On top of a hoist's handle sits a disc that stays with the rope while the handle turns below. It carries a plastic cup for the coiled cable, and turns the slip ring's rotor. It takes only the cable's pull and the ring's drag, not the lifted load.

Heights are from the rotor's top face, on the rope's axis.

- Spindle: 14.97 mm, with a 4 mm cross hole 10 mm up.
- Rotor: 62 across, two M3 threads on a 50 circle, 5 deep. Its socket takes a 7.6 mm plug 26 mm from the axis, at 90 degrees to the threads and to the cross hole.
- Cup: flange 90 across, 2.5 thick, four 3.4 holes on an 81 circle, at 45 degrees to the plug.
- A fixed bush ends 0.1 mm below the datum, and the rope's fork starts 27 mm above it.

600 a year, indoors.

With no lifting load on it, the disc can be light: aluminium 6061, turned in one piece with its hub and painted black. The underside, the bore and the holes are masked: a coat of 0.05 mm would take 0.1 mm from a bore that has only 0.03 mm of play on the spindle, and half of the gap over the bush.

The disc is 90 mm across, like the cup's flange, and 4.5 mm thick. That gives the four M3 cup screws enough thread. The underside is flat, since a fixed bush lies only 0.1 mm below it.

Drag and cable pull go into the spindle through a hub 26 mm across, which rises to 15 mm above the underside. A 4 mm hole crosses it at 10 mm for a pin through hub and spindle, so the disc can neither turn nor lift. The hub stops 12 mm short of the rope's fork.

Two 3.4 mm holes let screws draw the rotor up from above. An 8 mm hole at 26 mm lets the cable's plug drop straight into the rotor's socket.

CAD program (FreeCAD, mm):

```python
"""Swivel plate. The rotor's top face, from which the brief counts heights, is at z = 77."""

import math
import FreeCAD as App
import Part
from FreeCAD import Vector

CLEAR = {2: 2.4, 3: 3.4, 4: 4.5, 5: 5.5, 6: 6.6, 8: 9, 10: 11}
THRUST_BEARING = (15, 28, 9)  # 51102
SWIVEL_Z = 77
SWIVEL_D = 90
SWIVEL_T = 4.5
SWIVEL_HUB = 26
SWIVEL_PIN_Z = 87
RING_PCD = 50
CUP_PCD = 81
CUP_CABLE = 26


def circle(pcd, count, start=0):
    return [(pcd / 2 * math.cos(a), pcd / 2 * math.sin(a)) for a in (math.radians(start + 360 * k / count) for k in range(count))]


def chamfered(profile):
    """A turned profile of (diameter, z); a third number chamfers that corner."""
    out = []
    for before, corner, after in zip([profile[-1], *profile], profile, [*profile[1:], profile[0]]):
        for other in (before, after) if len(corner) > 2 else ():
            part = corner[2] / math.hypot((other[0] - corner[0]) / 2, other[1] - corner[1])
            out.append((corner[0] + (other[0] - corner[0]) * part, corner[1] + (other[1] - corner[1]) * part))
        out += [corner] * (len(corner) == 2)
    return out


def half_section(profile):
    points = [Vector(d / 2, 0, z) for d, z in chamfered(profile)]
    return Part.Face(Part.makePolygon(points + points[:1]))


CUP_SCREWS = circle(CUP_PCD, 4, 45)
CUP_Z, RING_SCREWS, RING_WAY = SWIVEL_Z + SWIVEL_T, circle(RING_PCD, 2, 90), (CUP_CABLE, 0)
SWIVEL_OUTSIDE = [(THRUST_BEARING[0], SWIVEL_PIN_Z + 5), (SWIVEL_HUB, SWIVEL_PIN_Z + 5, 0.5), (SWIVEL_HUB, CUP_Z), (SWIVEL_D, CUP_Z), (SWIVEL_D, SWIVEL_Z, 0.5), (THRUST_BEARING[0], SWIVEL_Z)]

plate = half_section(SWIVEL_OUTSIDE).revolve(Vector(0, 0, 0), Vector(0, 0, 1), 360)
holes = []
for d, places in ((3, CUP_SCREWS), (CLEAR[3], RING_SCREWS), (8, [RING_WAY])):
    for x, y in places:
        holes.append(Part.makeCylinder(d / 2, SWIVEL_T + 2, Vector(x, y, SWIVEL_Z - 1)))
holes.append(Part.makeCylinder(2, SWIVEL_HUB + 2, Vector(0, -SWIVEL_HUB / 2 - 1, SWIVEL_PIN_Z), Vector(0, 1, 0)))

result = plate.cut(holes)
Part.show(result)
```
